- The deck of a survey boat: carries 150 N of payload and sheds water. 30 a year, salt spray.
- Datum: deck middle, x forward.
- Crossbeam faces at x = ±370. Their ledges, whose weld beads stay within 5 mm of these faces, lie under both ends, with M6 clearance holes at (±345, ±68), and holes of 20 at (±345, ±131) and 22 at (±345, 0) that pass nuts and the cable's plug; only the ledges' undersides can be reached with a spanner.
- Nuts, 11 across and 4 high, stand on the ledges at (±345, ±35).
- Two 20 mm square tubes with 2 mm walls run beneath, outer faces at y = ±170.
- Sensor arch: M6 hand knobs at (-345, ±131), fixed M6 bolts at (-68, ±131).
- Case feet: M6 studs at (179, ±131) and (345, ±131).
- A cable with a 15 mm plug rises at (-345, 0).
- Cables are tied to the starboard tube at x = -30 and 40.

The tubes carry the length, so the plate only spans the 300 mm between them. At 4 mm, 150 N in the middle bends it about 0.5 mm before the slots are cut, and 4 mm also takes an M6 thread. The four beam holes are tapped: bolts locked in them stand as studs, and only a nut is needed below.

I take 5052, which welds well and resists salt, and cut it by laser, since nearly all the work is holes. It is 730 x 340, which leaves 5 to each beam for the weld bead.

Twelve slots a side, 90 x 8 and slanted at 55 degrees, drain the free area aft of the case, with 13 mm of metal between them. Holes of 12 clear the ledge nuts, 18 passes the plug, and 8.7 takes press-in nuts for the arch knobs. Two small slots beside the starboard tube take the ties.

The part in CadQuery (millimetres):

```python
"""Deck plate."""

import cadquery as cq

TUBE = 30
BEAM_X = 385
WELD_ROOM = 5
DECK_L, DECK_W, DECK_T, RAIL = 2 * (BEAM_X - WELD_ROOM) - TUBE, 340, 4, 20
DECK_BOLT_X = 345
DECK_BOLT_Y = 68
SLOT_L, SLOT_W, SLOT_ANGLE, SLOT_Y, SLOT_FROM, SLOT_PITCH, SLOT_COUNT = 90, 8, 55, 52, -235, 26, 12
PLUG_WAY = 18
CLINCH_WAY = 12
TIE_X, TIE_SLOT_L, TIE_SLOT_W = (-30, 40), 10, 5
POLE_SCREW_Y = 35
ARCH_FOOT_Y = 131
ARCH_BOLT_X = -68
CASE_X = 262
MOUNT_PITCH = (2 * (DECK_BOLT_X - CASE_X), 2 * ARCH_FOOT_Y)
CLEAR = {3: 3.4, 4: 4.5, 5: 5.5, 6: 6.6, 8: 9}
SIDES = (-1, 1)


def corners(length, width):
    return [(i * length / 2, j * width / 2) for i in SIDES for j in SIDES]


def plate(length, width, thickness, radius, *holes):
    """A rounded plate on z = 0; each entry of holes is a diameter and its places."""
    blank = (
        cq.Workplane("XY")
        .box(length, width, thickness, centered=(True, True, False))
        .edges("|Z")
        .fillet(radius)
    )
    for diameter, places in holes:
        blank = blank.faces(">Z").workplane(origin=(0, 0, 0)).pushPoints(places).hole(diameter)
    return blank


CLINCH_HOLE = 8.7
DECK_BOLTS = corners(2 * DECK_BOLT_X, 2 * DECK_BOLT_Y)  # locked in the deck's threads, they stand as studs for the beams' lock nuts
POLE_SCREWS = corners(2 * DECK_BOLT_X, 2 * POLE_SCREW_Y)
ARCH_KNOBS = [(-DECK_BOLT_X, side * ARCH_FOOT_Y) for side in SIDES]
ARCH_BOLTS = [(ARCH_BOLT_X, side * ARCH_FOOT_Y) for side in SIDES]
MOUNTS = [(CASE_X + x, y) for x, y in corners(*MOUNT_PITCH)]
TIE_SLOT_Y = RAIL + TIE_SLOT_W / 2 - DECK_W / 2

deck = plate(
    DECK_L,
    DECK_W,
    DECK_T,
    3,
    (6, DECK_BOLTS),
    (CLEAR[6], ARCH_BOLTS + MOUNTS),
    (CLINCH_HOLE, ARCH_KNOBS),
    (CLINCH_WAY, POLE_SCREWS),
    (PLUG_WAY, [(-DECK_BOLT_X, 0)]),
)
for side in SIDES:  # drain slots
    deck = deck.cut(
        cq.Workplane("XY")
        .pushPoints([(SLOT_FROM + k * SLOT_PITCH, side * SLOT_Y) for k in range(SLOT_COUNT)])
        .slot2D(SLOT_L, SLOT_W, -side * SLOT_ANGLE)
        .extrude(DECK_T)
    )
deck = deck.cut(
    cq.Workplane("XY")
    .pushPoints([(x, TIE_SLOT_Y) for x in TIE_X])
    .slot2D(TIE_SLOT_L, TIE_SLOT_W)
    .extrude(DECK_T)
)

result = deck
```
